A sensor pod sits on each fingernail of a data glove, and this part joins it to an elastic cap of 8.5 mm outer radius (9.5 on the thumb). From the middle of the pod's underside, x toward its nose, the pod's foot is 26.1 x 12.6 mm. Each long side has a groove 0.5 mm deep, from 1.3 to 2.3 mm up, with a 35 degree flank below. A slot 4.2 mm wide opens through the underside from x = 8.1 to 10.5; behind it a ledge 0.7 mm thick reaches back to x = 7.1, with room above it as far as the pod's board, 2 mm up. A socket 2.6 mm across and 0.7 deep lies at x = -1.5. Ahead of x = 8.2 the underside rises at 7 degrees. The pod may shift by 0.3 mm at most, must stay on against 3 N from its cable and let go well below a 30 N snag. The cable leaves the pod's tail straight back, 7 mm up. We need 3,000 a year.

The pod goes on nose first, then its tail is pressed down. A hook 4 mm wide reaches 0.6 mm over the ledge, and the relieved nose lets the pod tilt about it. A low stud fills the socket's mouth and stops the pod from sliding off the hook. The hook leaves 0.1 mm of clearance.

At the tail two cheeks carry barbs that catch the grooves by 0.4 mm. Slits free each cheek as a spring about 9 mm long, 1.2 mm thick at the tip and 2.1 at the root. Even at full root thickness the strain is 3 × 2.1 × 0.4 / (2 × 9²) = 1.6%, which PA6 takes again and again. When the tail is lifted, the 35 degree faces let the barbs ride out at an estimated 8 N; friction will spread that, so it must be tested.

A pull straight back along the finger must free the pod too. A rigid stud would hold it even at 30 N, because the pull, 7 mm up, presses the tail down. So the stud is only 0.3 mm high, with a 45 degree flank, and stands on a strip of the floor 9 mm long, 5 wide and 0.5 thick, fixed at both ends and freed by a slit on each side. The socket's rim presses the strip down into the 0.3 mm left below it, at a strain of 12 × 0.5 × 0.3 / 9² = 2.2%, and the pod slides the 0.6 mm off its hook.

In moist PA6, at about 1,200 N/mm², the strip's stiffness is 16 × 1200 × 5 × 0.5³ / 9³ = 16.5 N/mm. The pull lifts the nose by the hook's clearance, which is 0.06 mm at the stud, so 0.24 mm is left to press down, with 16.5 × 0.24 = 4 N. At 45 degrees the stud thus holds 4 N even without friction. A friction of 0.3 makes that 4 × 1.3 / 0.7 = 7.4 N, and rubbing at the hook and tail brings the release to about 10 N. That pull then lifts the nose off with 10 × 7 = 70 N mm, against 10 × 3.5 = 35 N mm at most from the barbs.

At the cable's 3 N the strip gives way by 3 × 0.7 / 1.3 / 16.5 = 0.1 mm, so the pod shifts by 0.1 + 0.06 + 0.1 = 0.26 mm in all. That counts on the friction: where shaking undoes it, the strip gives way by 3 / 16.5 = 0.18 mm, and the shift of 0.34 mm misses the 0.3 allowed. Dry PA6 is about 2.5 times as stiff and would let go only at some 24 N, so the clips are conditioned in moist air before use. That doesn't last: in dry air so thin a strip dries out again within weeks, and 24 N is not well below a 30 N snag. This release and the shift must be tested too, also on clips that have dried out. If those hold too long, the clip must be moulded in PA12, whose stiffness changes far less with moisture.

Below, a saddle of 8.5 mm radius fits the finger caps, with 0.8 mm left at the crown, and 0.5 in the strip, which must be kept free of glue. On the thumb its edges bear first.

3,000 a year pays for a mould. The slits and a window under the hook let the core form all the undercuts without slides.

The part in CadQuery (millimetres):

```python
"""Fingertip clip. z = 0 carries the pod; the saddle below lies on the cap. The pod's nose is hooked on, and its tail pressed between the cheeks."""

import math
import cadquery as cq

PLAY = 0.1
POD_FOOT = (26.1, 12.6)
CLIP_X, CLIP_WIDTH, CLIP_CORNER = (-11.5, 14.8), 15.2, 2.4
CLIP_THICK, CLIP_EDGE, CLIP_DEPTH, CLIP_RIM = 0.8, 1.3, 2.2, 1.2
CHEEK_LENGTH, CHEEK_HEIGHT = 9, 2.2
CHEEK_ROOT, CHEEK_SLIT, CHEEK_FLARE = 0, 1.1, 0.9  # each cheek is a spring that widens toward its root
BARB, BARB_X, BARB_Z, BARB_RAMP = 0.4, (-10, -8), 1.3, 35  # lifting the pod's tail with about 8 N frees it
CLIP_STUD_X, CLIP_STUD_D, CLIP_STUD_HEIGHT = -1.5, 2.4, 0.3
STRIP, STRIP_SLIT = (9, 5, 0.5), 0.8  # the stud's spring: a pull straight back with about 10 N presses it down; keep glue off it
HOOK_X = 8.2
HOOK = (1.2, 4, 1.5)
HOOK_LIP = 0.7
HOOK_LEDGE = 0.7
FINGER_CAP = (7.7, 9.5)
CLOTH = 0.8


def tan(angle):
    return math.tan(math.radians(angle))


def block(x0, x1, y0, y1, z0, z1):
    """A pad or pocket."""
    return cq.Workplane("XY", origin=(x0, y0, z0)).box(x1 - x0, y1 - y0, z1 - z0, centered=False)


def clip_windows():
    """The slits that free the two spring cheeks; they and a window open the mould under the barbs and the hook."""
    inner = POD_FOOT[1] / 2 + PLAY
    edge = [(CLIP_X[0] - 1, inner), (BARB_X[1], inner), (CHEEK_ROOT, inner - CHEEK_FLARE)]
    slits = (
        cq.Workplane("XY", origin=(0, 0, -4))
        .polyline(edge + [(x, y - CHEEK_SLIT) for x, y in edge[::-1]])
        .close()
        .extrude(4 + BARB_Z + PLAY)
        .edges("|Z and >X")
        .fillet(0.4)
        .mirror("XZ", union=True)
    )
    return slits.union(block(HOOK_X - 1.1, HOOK_X, -HOOK[1] / 2, HOOK[1] / 2, -4, HOOK_LEDGE + PLAY))


def strip_room():
    """Two slits, and a hollow below, free the strip of floor that carries the stud."""
    length, width, thick = STRIP
    middle = (width + STRIP_SLIT) / 2
    slits = (
        cq.Workplane("XY", origin=(CLIP_STUD_X, middle, -4))
        .rect(length, STRIP_SLIT)
        .extrude(5)
        .edges("|Z")
        .fillet(0.3)
        .mirror("XZ", union=True)
    )
    hollow = block(CLIP_STUD_X - length / 2, CLIP_STUD_X + length / 2, -middle, middle, -4, -thick)
    return slits.union(hollow)


(x0, x1), inner, outer, saddle = CLIP_X, POD_FOOT[1] / 2 + PLAY, CLIP_WIDTH / 2, FINGER_CAP[0] + CLOTH
tip, end, catch = inner - BARB - PLAY, x0 + CHEEK_LENGTH, BARB_Z - PLAY * tan(BARB_RAMP)
lip, under_lip, hook_back = HOOK_X - HOOK_LIP, HOOK_LEDGE + PLAY, HOOK_X + HOOK[0]

cheek = (
    cq.Workplane("XZ", origin=(0, outer, 0))
    .polyline([(x0, 0), (end + 1.5, 0), (end - 2, CHEEK_HEIGHT), (x0 + 1.5, CHEEK_HEIGHT)])
    .close()
    .extrude(outer - inner)
    .edges("|Y").edges(">Z").edges(">X")
    .fillet(2)
    .edges("|Y").edges(">Z").edges("<X")
    .fillet(1.5)
)
barb = (
    cq.Workplane("YZ", origin=(BARB_X[0], 0, 0))
    .polyline([(inner, catch - (inner - tip) * tan(BARB_RAMP)), (tip, catch), (tip, catch + 0.2), (inner, CHEEK_HEIGHT - PLAY)])
    .close()
    .extrude(BARB_X[1] - BARB_X[0])
)
hook = (
    cq.Workplane("XZ")
    .polyline([(HOOK_X, 0), (hook_back, 0), (hook_back, HOOK[2]), (lip, HOOK[2]), (lip, under_lip), (HOOK_X, under_lip)])
    .close()
    .extrude(HOOK[1] / 2, both=True)
)
# Fills the socket's mouth and keeps the pod on the hook, until a snag drives it down its 45 degree flank
stud_radius = CLIP_STUD_D / 2 + PLAY
stud = cq.Workplane(
    obj=cq.Solid.makeCone(stud_radius, stud_radius - CLIP_STUD_HEIGHT, CLIP_STUD_HEIGHT, cq.Vector(CLIP_STUD_X, 0, 0))
)

corners = block(x0, x1, -outer, outer, -CLIP_DEPTH, CLIP_DEPTH).edges("|Z and >X").fillet(CLIP_CORNER)
roller = cq.Workplane("YZ", origin=(-40, 0, -saddle - CLIP_THICK)).circle(saddle).extrude(80)

clip = (
    cq.Workplane("YZ", origin=(x0, 0, 0))
    .polyline([(inner, -CLIP_DEPTH), (outer, -CLIP_EDGE), (outer, 0), (-outer, 0), (-outer, -CLIP_EDGE), (-inner, -CLIP_DEPTH)])
    .close()
    .extrude(x1 - x0)
    .intersect(corners)
    .cut(roller)
    .cut(clip_windows())
    .cut(strip_room())
    .union(block(POD_FOOT[0] / 2 + PLAY, x1 - PLAY, -4.5, 4.5, 0, CLIP_RIM - 0.3))  # end stop
)
for part in (cheek, barb):
    clip = clip.union(part).union(part.mirror("XZ"))

result = clip.union(hook).union(stud)
```
